A child squeezing the toy's front leg must not feel the thin steel leaf inside it. Design the padding for that leaf; one piece goes on each face, so two per leg, and two legs make 800,000 a year.

Datum is the centre of the shoulder clamp, x outward, y up the leg. The clamp's edge is at x 25. The leaf leaves it 26 mm high, from y −12 to y 14, then sweeps down to an ankle at x 82. It is about 15 mm wide at y −65 and 17 mm from y −89 to the foot's fold at y −94, which must stay free. The steel is 0.45 mm thick.

The leaf bends 25 degrees each way about five times a second, and the padding must follow without stiffening it noticeably. Only 1 mm of cloth lies outside.

Soft foam follows a bending leaf and adds little stiffness, so I die-cut this from 5 mm adhesive foam sheet. The glue needs no other fastening.

The outline is the leaf's own, grown by 3.5 mm all round. Past the steel's edges the two pads then meet and stick to each other, which closes the edge in. That edge is what a squeezing hand would feel first.

The pad starts at x 25.5, just outside the clamp, and ends 7.5 mm above the foot's fold. The cut corners there are rounded to 3 mm. At the narrowest part of the leg it is about 22 mm wide.

Turned over, the same outline fits the mirrored leg, so one die shape covers all four pieces. The glue is on one side only, though, so they come in two hands: one for the front of the left leaf and the back of the right one, the other for the two remaining faces. Half are cut with the sheet's glue side up and half with it down, 400,000 of each a year, and the two hands are kept apart.

The model, in OpenSCAD:

```openscad
// Front spring guard.

$fn = 180;

TRACK = 82;
BAR = 12;
LEG_ROOT = -19;  // the roots of a pair of legs lie on each other
LEG_TOP = 14;
LEG_DROP = 94;
FOOT_WIDTH = 17;
// x from the ankle, y and radius of the leaf's corners
ARMPIT = [-34, -BAR, 28];
SHOULDER = [-30, LEG_TOP, 30];
ELBOW = [1, -18, 50];
WRIST_WIDTH = 14;
WRIST_Y = -65;
FLARE_Y = -89;
GUARD = 5;           // thickness of the foam on each face of a leaf
GUARD_FROM = 25.5;   // where it starts
GUARD_END = 7.5;     // how far above the foot it ends
GUARD_MARGIN = 3.5;  // how far it stands past the edges
GUARD_CORNER = 3;

function unit(v) = v / norm(v);
function xy(p) = [p[0], p[1]];

// The arc of radius here[2] that rounds the corner between two neighbours.
function rounded(before, here, after) =
    let (
        way = unit(xy(here) - xy(before)),
        on = unit(xy(after) - xy(here)),
        r = here[2],
        turn = atan2(way[0] * on[1] - way[1] * on[0], way * on),
        centre = xy(here) + unit(on - way) * r / cos(turn / 2),
        start = atan2(way[1], way[0]) - sign(turn) * 90,
        steps = max(1, ceil(abs(turn) * $fn / 360))
    )
    [for (i = [0 : steps])
        let (a = start + turn * i / steps)
        centre + r * [cos(a), sin(a)]];

// A face through the corners [x, y], or [x, y, radius] where they are rounded.
module outline(points) {
    n = len(points);
    polygon([for (k = [0 : n - 1])
        each len(points[k]) > 2
            ? rounded(points[(k + n - 1) % n], points[k], points[(k + 1) % n])
            : [points[k]]]);
}

// As a left one: a root that is clamped in a block, and the leg down to the foot.
module leg_spring() {
    outer = FOOT_WIDTH / 2;
    inner = -FOOT_WIDTH / 2;
    leg = [
        ARMPIT,
        [-WRIST_WIDTH / 2, WRIST_Y, 30],
        [inner, FLARE_Y, 10],
        [inner, -LEG_DROP],
        [outer, -LEG_DROP],
        [outer, FLARE_Y, 10],
        [WRIST_WIDTH / 2, WRIST_Y, 30],
        ELBOW,
        SHOULDER
    ];
    outline([
        [LEG_ROOT, -BAR, 3],
        for (p = leg) len(p) > 2 ? [TRACK + p[0], p[1], p[2]] : [TRACK + p[0], p[1]],
        [LEG_ROOT, LEG_TOP, 3]
    ]);
}

low = [GUARD_FROM, GUARD_END - LEG_DROP];

linear_extrude(height = GUARD)
    offset(r = GUARD_CORNER) offset(delta = -GUARD_CORNER)
        intersection() {
            offset(r = GUARD_MARGIN) leg_spring();
            translate(low) square([2 * TRACK, 2 * LEG_DROP]);
        }
```
